We need a stand for a robot's turning neck. Datum: neck axis at the top of the shoulder beam; x sideways, y rearward, mm.

- Beam: M4 threads at x ±55, y −71 and 93.
- Shoulder motors lie along x on the beam, within y ±21.2 and up to 51 high. They must stay clear.
- Neck bearing housing: foot at 81 high, four M4 on a 56 circle. A 25 mm spindle passes down through it. The lower bearing, 37 outside, lies open at the foot: its outer ring must rest on the stand, while its inner ring and the belt pulley's 28.5 mm collar turn free.
- Neck cover: three 3.5 mm tapping screws, from below, at radius 38, at −30°, 110° and 225° from x.
- Turning motor: 42 mm square, M3 on a 31 square, 64.8 from the axis at 45°, face 26 below the housing's foot. It drives by belt, which needs tightening.
- Position switch: M3 at radii 47.1 and 57.1, at 135°.

A push on the face brings 50 N, 250 above the beam. 100 a year.

The stand has to straddle two motors and hang a third from its top. A top-hat bent from 3 mm aluminium 5052 does both in one piece, laser cut and tapped, and this alloy bends without cracking.

The legs stand in front and behind, so the shoulder motors pass through the open sides. The top is 140 × 140 mm, set 11 mm behind the neck axis to make room for the turning motor. Feet bent outward reach the beam's threads, where a key gets at them from above.

The push acts about 170 mm above the top and twists it with 8.5 N m. The front leg stands 57 mm from the neck axis and the rear one 80, so the sheet behind the neck takes the larger share, up to 8.5 × 80 / 137 = 5.0 N m. Across the holes 97 mm of sheet is left, which sees 5,000 / 145 = 34 MPa, far below this alloy's yield.

A 34 mm hole passes the spindle and leaves a ledge of 1.5 mm under the lower bearing's outer ring, which carries the head's weight. The motor's screws run in slots that allow 3 mm of travel along the line to the neck axis, to tighten the belt. The neck cover and the switch have screw holes of their own.

The part in build123d (millimetres):

```python
"""Neck bridge. It stands on z = 0 with its middle at the origin; x points rearward and y to the robot's right, so the neck axis is at x = -11.
The constants count from the neck axis and the floor, with x sideways; home brings them into the part."""

import math
from build123d import *

SIDES = (1, -1)  # the robot's left is +x
ON, UNDER = (Align.CENTER, Align.CENTER, Align.MIN), (Align.CENTER, Align.CENTER, Align.MAX)
CLEAR = {3: 3.4, 4: 4.5, 5: 5.5, 6: 6.6, 8: 9, 10: 10.5}
FOOT_L = 16
BEAM_Z = 1129
BEAM_T = 6
BEAM_TOP = BEAM_Z + BEAM_T
NEMA_PITCH = 31
BRIDGE_TOP, BRIDGE_W, BRIDGE_L, BRIDGE_Y, FRAME_T = 1216, 140, 140, 11, 3
NECK_PCD = 56
NECK_LIP_D = 34
NECK_LUG_R, NECK_LUG_TURNS = 38, (-30, 110, 225)
HOME_SCREWS = (24, 34)
BELT_CENTRES = 64.8
BELT_TURN = 45
MOTOR_SPACER_L = 23


def sin(angle):
    return math.sin(math.radians(angle))


def cos(angle):
    return math.cos(math.radians(angle))


def grid(across, along, z=0):
    return [Pos(i * across / 2, j * along / 2, z) for j in (SIDES if along else (0,)) for i in (SIDES if across else (0,))]


def circle(radius, turns, z=0):
    return [Rot(0, 0, turn) * Pos(radius, 0, z) for turn in turns]


def each(outer, inner):
    """Every inner place within every outer one."""
    return [a * b for a in (outer if isinstance(outer, list) else [outer]) for b in (inner if isinstance(inner, list) else [inner])]


def lift(z):
    return Pos(0, 0, z)


FLIP = Rot(180, 0, 0)
SQUARE = (0, 90, 180, 270)


def drill(places, d, depth, above=0):
    """Holes that go down from each place."""
    with Locations(each(places, lift(above))):
        Cylinder(d / 2, depth + above, align=UNDER, mode=Mode.SUBTRACT)


def slab(wide, long, low, high, x=0, y=0, mode=Mode.ADD):
    with Locations((x, y, low)):
        Box(wide, long, high - low, align=ON, mode=mode)


def past_bend(root, angle, t, r=None):
    """Where the sheet's underside goes on after a bend that starts at root (x along the bend, y outward)."""
    high = t + (r or t) if angle > 0 else -(r or t)
    return root * lift(high) * Rot(angle, 0, 0) * lift(-high)


def fold(root, wide, angle, t, leg=0, r=None):
    """Adds a bend at root and a straight leg after it."""
    axis = Axis((0, 0, t + (r or t) if angle > 0 else -(r or t)), (math.copysign(1, angle), 0, 0))
    add(root * Solid.revolve(Face.make_rect(wide, t, Plane((0, 0, t / 2), (1, 0, 0), (0, -1, 0))), abs(angle), axis))
    if leg:
        with Locations(past_bend(root, angle, t, r)):
            Box(wide, leg, t, align=(Align.CENTER, Align.MIN, Align.MIN))


def hat(wide, long, high, t):
    """A top-hat section along y that stands on z = 0; wide and high are outside sizes."""
    slab(wide - 4 * t, long, high - t, high)
    for side in SIDES:
        root = Rot(0, 0, -90 * side) * Pos(0, wide / 2 - 2 * t, high - t)
        fold(root, long, -90, t, high - 4 * t)
        fold(past_bend(root, -90, t) * Pos(0, high - 4 * t), long, 90, t, FOOT_L)


def hat_feet(wide, along, t):
    return grid(wide + 2 * t + FOOT_L + 2, along, t)


def level(places, z):
    """The same places, seen from above at height z."""
    return [Pos(p.position.X, p.position.Y, z) for p in places]


BRIDGE = Pos(0, BRIDGE_Y, BEAM_TOP) * Rot(0, 0, 90)
BRIDGE_FEET = hat_feet(BRIDGE_W, BRIDGE_L - 30, FRAME_T)
NECK_MOTOR = Pos(BELT_CENTRES * cos(BELT_TURN), BELT_CENTRES * sin(BELT_TURN), BRIDGE_TOP - FRAME_T - MOTOR_SPACER_L)
NECK_MOTOR_HOLES = each(NECK_MOTOR, grid(NEMA_PITCH, NEMA_PITCH))
NECK_HOME_TURN = 135
NECK_HOME = Rot(0, 0, NECK_HOME_TURN) * Pos(23.1, 0, BRIDGE_TOP - FRAME_T) * FLIP  # the position switch, whose end face is 23.1 from the neck axis
HOME_HOLES = [Pos(x, 0) for x in HOME_SCREWS]

home = BRIDGE.inverse()
with BuildPart() as bridge:
    hat(BRIDGE_W, BRIDGE_L, BRIDGE_TOP - BEAM_TOP, FRAME_T)
    drill(BRIDGE_FEET, CLEAR[4], FRAME_T)
    for places, d in (([Pos()], NECK_LIP_D), (circle(NECK_PCD / 2, SQUARE), CLEAR[4]), (circle(NECK_LUG_R, NECK_LUG_TURNS), 4)):
        drill(each(home, level(places, BRIDGE_TOP)), d, FRAME_T)
    with BuildSketch(Plane(home * lift(BRIDGE_TOP))):  # slots, to tighten the belt
        with Locations(level(NECK_MOTOR_HOLES, 0)):
            SlotCenterToCenter(3, CLEAR[3], rotation=BELT_TURN)
    extrude(amount=-FRAME_T, mode=Mode.SUBTRACT)
    drill(each(home, level(each(NECK_HOME, HOME_HOLES), BRIDGE_TOP)), 3, FRAME_T)

result = bridge.part
```
